Design the link that stops a cabinet door at 110 degrees. It lies flat under the cabinet's ceiling, turns on a pin on the door and slides along a pin on the frame.

Datum is the hinge axis, seen from above with the door shut. The door's pin is 46 mm inwards and 140 mm forwards. The frame's pin is 47 inwards and 185.5 forwards. Both are brass bushes, 10 mm in diameter, with a neck 3.5 mm long between the faces that keep the link in place. The cabinet's front wall is 269 mm ahead of the frame's pin.

Someone may push the open door with 200 N at its edge, 450 mm from the hinge. Sterile goods travel below, so nothing may rust or flake. 150 a year.

At 110 degrees the two pins are 271.9 mm apart, so the slot must stop the frame's pin there. With the door shut they are 45.5 apart, and early in the swing they close to 44. The slot's inner end is centred at 38, so only its outer end ever stops the door.

The link is a flat strip, laser cut from 3 mm stainless 304 with no bends and no coating to flake. In the 3.5 mm neck it keeps 0.5 of play. Eye and slot are 10.4 wide for the 10 mm bushes.

At full opening the link pulls on a lever of about 100 mm round the hinge: 200 x 450 / 100 = 900 N. A width of 24 leaves 6.8 mm beside the slot, or 22 MPa, and 7 mm at its end, which bends at about 80 MPa. With the door shut, the tip reaches 238 mm past the frame's pin, clear of the front wall.

CAD program (CadQuery, mm):

```python
"""Door stay. Turns on the door at its eye and slides on the frame's pin; the slot's end stops the door.
The origin is the eye's middle on the link's underside, not the hinge axis, and x runs along the slot.
Hinge and pins are placed in the cabinet's axes: x outwards, y to the rear."""

import math
import cadquery as cq

HALF = 240
POST_X = 198
TUBE = 25
BAY_REAR = 347
REAR_UPRIGHT = BAY_REAR + TUBE / 2
DOOR_T = 24
DOOR_SWING = 110
HINGE_X = HALF + 5
HINGE_Y = REAR_UPRIGHT - 14
STAY_T = 3
STAY_W = 24
STAY_PIVOT = 10
STAY_REACH = 17
STAY_PIN, STAY_EYE = (POST_X, 160), (HALF - DOOR_T - STAY_REACH, HINGE_Y - 140)  # on the frame, and on the shut door

swing = math.radians(DOOR_SWING)
dx, dy = STAY_EYE[0] - HINGE_X, STAY_EYE[1] - HINGE_Y
open_eye = (
    HINGE_X + dx * math.cos(swing) - dy * math.sin(swing),
    HINGE_Y + dx * math.sin(swing) + dy * math.cos(swing),
)
STAY_L = math.dist(open_eye, STAY_PIN)  # eye to pin with the door wide open

play, start = 0.4, 38
stay = (
    cq.Workplane("XY")
    .moveTo(STAY_L / 2, 0)
    .slot2D(STAY_L + STAY_W, STAY_W)
    .moveTo(0, 0)
    .circle((STAY_PIVOT + play) / 2)
    .moveTo((start + STAY_L - play / 2) / 2, 0)
    .slot2D(STAY_L - play / 2 - start + STAY_PIVOT + play, STAY_PIVOT + play)
    .extrude(STAY_T)
)

result = stay
```
